Needed: the upright that joins a lift's slider to the probe holder below it. Two a year.

Heights are from the post's lower end, which rests on the probe plate.

- Lower end: a clamp with a 20 mm bore, 16 mm high, and a 4 mm cross pin at 5 mm.
- Upper end: a socket with a 20 mm bore, its mouth at 299 mm and 27 mm deep. It has two M4 set screws, at 307 and 319 mm, and a 4 mm cross pin at 321 mm.
- Both pins enter from the same side and stop 7 mm from the axis. They must fix the probe's direction, and allow only one.
- In between, the post slides through a rubber wiper with a 20 mm lip.
- The lift's ball screw, 10 mm in diameter, comes down through the socket and turns inside the post. With the lift up, its tip is at 106 mm. It must not touch the post.
- The post must come out of the socket again after the set screws have been tightened.
- A probe that catches a slab edge puts 150 N sideways at −42 mm.
- Concrete dust and damp.

The wiper wants a smooth, rustproof surface, and the side load wants stiffness without much weight on the lift. A 304 stainless tube does both. It is 326 mm long and centreless ground to 19.95 mm, an easy slide in both 20 mm bores. The 12 mm bore leaves 1 mm all round the ball screw. It takes out 36% of the metal but only 13% of the bending stiffness.

At the socket's mouth the moment is 150 N x 341 mm = 51 N m. The full tube sees 76 MPa and the first groove, just inside, under 90 MPa. The steel yields at about 205 MPa.

The gap round the ball screw is too small for that load. With the lift up, 150 N bends the tube 0.6 mm at the screw's tip, and the play in the socket lets it tip about 0.4 mm more. That uses up the 1 mm, and the screw can rub. The bore must grow to 14 mm: the tube then moves 1.1 mm of the 2 mm there, and the first groove sees about 103 MPa.

The set screws bear in two grooves, 5 mm wide and 19.2 mm in diameter. Any burr they raise stays below the ground surface, so the post still pulls out.

Each end has a 4.05 mm notch, 8 mm long, through one wall only. The pins drop into the notches as the post goes in, and it cannot be fitted half a turn out.

The model, in CadQuery:

```python
"""Sensor post."""

import cadquery as cq

LEAD_IN = 0.5
SENSOR_T = 12
SENSOR_Z = 420
SLIDER_L = 80
SLIDER_Z = 771
QUILL_D, QUILL_PLAY, QUILL_BORE, QUILL_NOSE = 20, 0.05, 12, 27
QUILL_GROOVE_D, QUILL_GROOVE_W, QUILL_GROOVES = 19.2, 5, (8, 20)
NOTCH_W = 4.05
NOTCH_AT = 6
QUILL_L = SLIDER_Z - SLIDER_L / 2 - SENSOR_Z - SENSOR_T

post = (
    cq.Workplane("XY")
    .circle((QUILL_D - QUILL_PLAY) / 2)
    .extrude(QUILL_L + QUILL_NOSE)
    .edges("%CIRCLE")
    .chamfer(LEAD_IN)
    .faces(">Z")
    .workplane()
    .hole(QUILL_BORE)
)

for z in QUILL_GROOVES:  # the set screws seat here
    groove = (
        cq.Workplane("XY", origin=(0, 0, QUILL_L + z - QUILL_GROOVE_W / 2))
        .circle(QUILL_D / 2)
        .circle(QUILL_GROOVE_D / 2)
        .extrude(QUILL_GROOVE_W)
    )
    post = post.cut(groove)

notches = (
    cq.Workplane("YZ")
    .pushPoints([(0, 0), (0, QUILL_L + QUILL_NOSE)])
    .slot2D(2 * NOTCH_AT + NOTCH_W, NOTCH_W, 90)
    .extrude(QUILL_D)
)

result = post.cut(notches)
```
